A gear case sits between the two welded frame rails of a model truck. Welding moves the rails, so the space on each side of the case comes out anywhere from 0.3 to 0.8 mm, nominally 0.5. Please design what fills it: one a side, 400 a year.

On each side two M3 screws pass through the rail into the case, one 16 mm above the other. From the upper screw, the case's flat side runs 14 mm up and well over 30 mm down. It runs 9 mm forward of the screws and 12 mm back.

The drive tries to twist the case with up to 5.7 N m about the truck's length; the screws are 78 mm apart across the frame. The case is lined up while its screws are loose, then clamped. Grease and damp sand will reach the joint.

Twisting puts 5.7 N m / 0.078 m = 73 N on each side, and friction under the clamped screws has to hold it. So the filler must be hard and flat, and must not settle. I use stainless shim stock, which also will not rust in the gap.

One plate with both holes is better than two loose washers: it cannot turn or drop out while the screws are slack. It measures 14 × 28 mm around the two holes. That leaves 2 mm to the case's front edge and spreads the clamping well beyond the screw heads.

The holes are 3.4 mm, so the case can still shift as it is lined up. Corners have a 2 mm radius, for fingers and for sliding in.

This one is 0.5 mm thick. The same outline is laser-cut from other stock between 0.3 and 0.8 mm, and the fitter picks by the gap.

CAD program (build123d, mm):

```python
"""Case shim. x runs rearward from the truck's front axle and z up from the ground, so the upper screw is at x = 157, z = 112; y = 0 is the middle of the thickness."""

from functools import cache
from build123d import *

UP = (0, 0, 1)
REAR = (1, 0, 0)
CLEAR = {1.6: 1.8, 2: 2.4, 2.5: 2.9, 3: 3.4, 4: 4.5, 5: 5.5}
TRANSFER_X = 148
TRANSFER_SCREWS_Z = (96, 112)
SHIM, SHIM_T = (14, 28), 0.5  # one each side of the transfer case, 0.3 to 0.8 thick as the welded frame asks


def at(point, way=UP, x=None):
    return Location(Plane(origin=point, z_dir=way, x_dir=x))


def beside(points, y, way):
    """Places on a side wall at y, from (x, z) pairs."""
    return [at((x, y, z), (0, way, 0), REAR) for x, z in points]


def bore(places, d, depth):
    with Locations(*places):
        Cylinder(d / 2, depth, align=(Align.CENTER, Align.CENTER, Align.MAX), mode=Mode.SUBTRACT)


TRANSFER_SCREWS = [(TRANSFER_X + 9, z) for z in TRANSFER_SCREWS_Z]


@cache
def make_case_shim():
    with BuildPart() as shim:
        with BuildSketch(Plane.XZ):
            with Locations((TRANSFER_SCREWS[0][0], sum(TRANSFER_SCREWS_Z) / 2)):
                RectangleRounded(*SHIM, 2)
        extrude(amount=SHIM_T / 2, both=True)
        bore(beside(TRANSFER_SCREWS, SHIM_T / 2, 1), CLEAR[3], SHIM_T)
    return shim.part


result = make_case_shim()
```
